- Double-acting piston of a small gripper, travelling 4.77 mm down from its top stop.
- Datum: axis and the flat plane where the springs bear, piston at the top; z up.
- Cylinder: bore 35, roof at z 5.05, sealed with a 31 × 2 O-ring. A 15.4 mm boss hangs from the roof to z −4.95. Closing air enters beside the roof, by a slit in the bore's wall down to z 3.55.
- Rod: 10 mm, guided elsewhere, end face at z −8; M4 screw from below on an 8 × 1 mm copper sealing washer, 1 mm clocking pin at r 3.5, 90°, 1.5 proud.
- Springs: inner one 19.6 inside, outer one 30 outside; together 207 N at the top, 246 N at the bottom.
- Cap: its rim stops the spring plane at z −4.77; a post there tops out at z −16.2, with a 9 mm well for the screw, down to z −21.25.
- Magnetic switches at 50 and 130° need a 4 × 2 magnet each.
- 6.5 bar on either side, 90 °C; 1,500 a year.

The boss leaves no room for a plain disc, so the piston is a cup around it: 16 mm inside, 19 mm outside. Its 1.5 mm wall carries at most 625 N of air and 246 N of springs, or 11 MPa. The same 19 mm hub guides the inner spring, and its 2 mm cone finds the coil during assembly.

Because the rod is guided elsewhere, the rim is 34.7 mm and only the O-ring touches the bore. The groove squeezes that ring by 11% to keep drag low.

A ring 0.8 mm high meets the roof, so closing air can spread over the rim from the start. A 3.2 mm notch lets it inside the ring too.

The material is 7075-T6, turned from bar, drilled for the magnets and pin, milled for the notch, and hard anodised. A 3 mm floor under the rod takes the screw.

The model, in CadQuery:

```python
"""Piston."""

from math import cos, radians, sin
import cadquery as cq

EDGE = 0.2                        # broken edges
LEAD = 0.3                        # lead-in chamfers
BORE_D = 35
SENSOR_ANGLES = (50, 130)
ROD_D = 10
PIN_D = 1
PIN_R = 3.5
PIN_PROUD = 1.5
PIN_ANGLE = 90
PIN_PLAY = 0.1
PISTON_H, PISTON_RIM_H, PISTON_PLAY = 5.05, 4.25, 0.3
STOP_OD, CUP_D, CUP_Z, SEAT_Z = 20, 16, -5.5, -8  # stop ring, room for the boss, and the rod's seat
HUB_D, HUB_L, HUB_LEAD = 19, 11, 2  # its cone finds the inner spring as the cap goes on
VENT_W, VENT_ANGLE = 3.2, 270     # lets the air inside the stop ring while that lies on the roof
MAGNET_D, MAGNET_H, MAGNET_R, GLUE_GAP = 4, 2, 12.7, 0.1  # grade N42SH for 90 C
PISTON_SCREW_CLEAR = 4.3
PISTON_GROOVE_D = 31.45
PISTON_GROOVE_W = 2.65


def polar(r, angle):
    """The point r out along angle."""
    a = radians(angle)
    return r * cos(a), r * sin(a)


MAGNET_POINTS = [polar(MAGNET_R, a) for a in SENSOR_ANGLES]
PIN_POINT = polar(PIN_R, PIN_ANGLE)

r, root_r = (BORE_D - PISTON_PLAY) / 2, PISTON_GROOVE_D / 2
low, high = (PISTON_RIM_H - PISTON_GROOVE_W) / 2, (PISTON_RIM_H + PISTON_GROOVE_W) / 2
piston = (
    cq.Workplane("XZ")
    .polyline([
        (PISTON_SCREW_CLEAR / 2, -HUB_L), (HUB_D / 2 - HUB_LEAD, -HUB_L), (HUB_D / 2, HUB_LEAD - HUB_L), (HUB_D / 2, 0),
        (r - EDGE, 0), (r, EDGE), (r, low), (root_r, low), (root_r, high), (r, high),
        (r, PISTON_RIM_H - LEAD), (r - LEAD, PISTON_RIM_H), (STOP_OD / 2, PISTON_RIM_H), (STOP_OD / 2, PISTON_H),
        (CUP_D / 2 + LEAD, PISTON_H), (CUP_D / 2, PISTON_H - LEAD), (CUP_D / 2, CUP_Z), (ROD_D / 2 + LEAD, CUP_Z),
        (ROD_D / 2, CUP_Z - LEAD), (ROD_D / 2, SEAT_Z), (PISTON_SCREW_CLEAR / 2, SEAT_Z),
    ])
    .close()
    .revolve(360, (0, 0, 0), (0, 1, 0))
)

vent = (
    cq.Workplane("XY", origin=(0, 0, PISTON_RIM_H))
    .box(STOP_OD, VENT_W, PISTON_H, centered=(False, True, False))
    .rotate((0, 0, 0), (0, 0, 1), VENT_ANGLE)
)
piston = piston.cut(vent)

# magnet pockets
pocket_d = MAGNET_D + GLUE_GAP
piston = (
    piston.copyWorkplane(cq.Workplane("XY", origin=(0, 0, PISTON_RIM_H)))
    .pushPoints(MAGNET_POINTS)
    .hole(pocket_d, MAGNET_H)
)
piston = (
    piston.edges("%CIRCLE")
    .filter(lambda e: abs(e.radius() - pocket_d / 2) < 1e-4 and abs(e.Center().z - PISTON_RIM_H) < 1e-4)
    .chamfer(LEAD)
)

# pin hole in the rod's seat
piston = (
    piston.copyWorkplane(cq.Workplane("XY", origin=(0, 0, SEAT_Z)))
    .pushPoints([PIN_POINT])
    .hole(PIN_D + PIN_PLAY, PIN_PROUD + LEAD)
)

result = piston
```
